A grapple hangs from an excavator's quick coupler by two upright hook plates on a flat steel base. Design the hook plate.

- Coupler: CW05, which takes plates 20 mm thick.
- Datum: the base's top face and the middle of the base.
- Rear seat: radius 24, centred 154 mm behind the middle and 97 mm up, open towards the front.
- Front mouth: open to the front, with inner corners of radius 14 centred at 147 mm forward and 65 up, and radius 12 at 145 forward and 84 up.
- The base is 428 mm long and is steel that can be welded.
- Each plate takes half of a 15 kN downward push and half of an 8 kN hanging load, with shocks.
- Outdoor work, with coupling and uncoupling every day.
- 600 a year; no money for dies or patterns.

The coupler fixes the thickness and both hooks, so what remains is to join them and carry the load to the base. One flat profile does that. I plasma-cut it from 20 mm S355, which needs no tooling, and weld it to the base.

The foot runs 376 mm, from 177 mm behind the middle to 199 mm in front. That gives the weld nearly the whole base and puts both seats above it.

Behind the rear seat the hook is 42 mm wide. With 20 mm of thickness that is 840 mm², so even the whole 8 kN on one plate gives about 10 MPa in direct pull. The bar sits 45 mm from the middle of that section, which adds 360 Nm. Because the hook curves tightly round the seat, that makes about 90 MPa in bending at the seat's edge. The sum of 100 MPa is well below the 345 MPa at which S355 of this thickness yields. The hook's tip curls over the seat, so the coupler's bar can leave only towards the front. Between the hooks the plate rises in a broad hump, 142 mm above the base. The highest point is on the rear hook, 153 mm above the base.

The slimmest section is the neck behind the front mouth, 24 mm wide. If one plate's 4 kN all hung from the middle of the front hook's lip, 50 mm from the middle of the neck, it would bend the neck with 200 Nm. At the mouth's 12 mm corner that makes about 159 MPa, and the direct pull adds 8 MPa. That leaves a factor of 2 to yield for shocks, and more in use, as the rear hook takes its share.

The part in CadQuery (millimetres):

```python
"""Adapter cheek, drawn lying flat: x forward from the middle of the base, y up from its top face."""

from math import asin, atan2, cos, degrees, hypot, radians, sin
import cadquery as cq


def polar(r, angle, about=(0, 0)):
    return about[0] + r * cos(radians(angle)), about[1] + r * sin(radians(angle))


CHEEK_T = 20
CHEEK = [(-177, 0, 0), (199, 0, 0), (197, 20, 4), (147, 65, -14), (145, 84, -12), (195, 94, 4), (178, 111, 11), (128, 114, 19), (90, 90, -19),
         (4, 70, 67), (-28, 58, 84), (-150, 130, -57), (-154, 97, -24), (-153, 135, 13), (-172, 105, 48)]


def belt(*wheels):
    """An outline drawn anticlockwise round circles (x, y, r): r is negative in a hollow and 0 at a sharp corner.
    The first wheel is a sharp corner."""
    spans = []
    for (x0, y0, r0), (x1, y1, r1) in zip(wheels, wheels[1:] + wheels[:1]):
        heading = degrees(atan2(y1 - y0, x1 - x0) - asin((r1 - r0) / hypot(x1 - x0, y1 - y0)))
        spans.append((polar(r0, heading - 90, (x0, y0)), polar(r1, heading - 90, (x1, y1))))
    outline = cq.Workplane("XY").moveTo(*spans[0][0]).lineTo(*spans[0][1])
    for (_, _, r), (start, end) in zip(wheels[1:], spans[1:]):
        if r:
            outline = outline.tangentArcPoint(start, relative=False)
        outline = outline.lineTo(*end)
    return outline.close()


result = belt(*CHEEK).extrude(CHEEK_T)
```
